Behind each 450 mm plastic disc of a trainer's crank runs a steel bar, 40 mm wide, through the crank axis. The disc also needs support at right angles to that bar, on both sides, and this part gives it. It is welded to the bar's side, 20 mm from the axis. The disc's inner face lies 51 mm from the machine's middle plane, and M5 screws hold it there at 60 and 165 mm from the axis. There is room inward to 28 mm from the middle plane and outward to a radius of 190 mm, where the disc's ribs begin. A belt round one disc pulls on it with two spans of 450 N, centred 39.5 mm from the middle plane, while the crank turns. With four in each machine, 16,000 are needed a year.

The belt pulls almost in the plane of the support, so a flat box tube laid on its broad side suits it. I use 40 x 20 x 3 in S235. It fills the space from 31 to 51 mm, and its middle at 41 mm is 1.5 mm from the belt's line.

If one arm took the whole 900 N at its outer screw, the moment at the weld would be 900 x 145 mm = 130 Nm, or about 50 MPa.

The arm runs from 20 to 185 mm, which leaves 20 mm beyond the outer screw. Both ends are sawn square. The 3 mm wall takes an M5 thread directly, so no nuts are needed. I drill and tap the two holes after welding, in a jig centred on the crank hub, because weld shrinkage would otherwise throw the disc off centre. Powder coat follows.

The part in FreeCAD (millimetres):

```python
"""Cross arm. z runs outward from the crank axis; y = 0 is the tube's middle,
41 mm from the machine's middle plane, and +y faces the disc."""

import FreeCAD as App
import Part
from FreeCAD import Vector

CROSS_IN = 31
CROSS_OUT = 51
CROSS_W = 40
SIDE_SCREWS = (60, 165)

CROSS_H = CROSS_OUT - CROSS_IN
WALL = 3
CORNER_R = 5
START = CROSS_W / 2
END = 185
SCREW_D = 5
SCREW_DEPTH = 4


def rounded_bar(w, h, r):
    """A solid bar with rounded corners that lies along z."""
    bar = Part.makeBox(w, h, END - START, Vector(-w / 2, -h / 2, START))
    corners = [e for e in bar.Edges if e.BoundBox.ZLength > 1]
    return bar.makeFillet(r, corners)


tube = rounded_bar(CROSS_W, CROSS_H, CORNER_R).cut(
    rounded_bar(CROSS_W - 2 * WALL, CROSS_H - 2 * WALL, CORNER_R - WALL)
)

# Screw holes through the +y wall
screws = [
    Part.makeCylinder(
        SCREW_D / 2, SCREW_DEPTH, Vector(0, CROSS_H / 2, z), Vector(0, -1, 0)
    )
    for z in SIDE_SCREWS
]

result = tube.cut(screws)
Part.show(result)
```
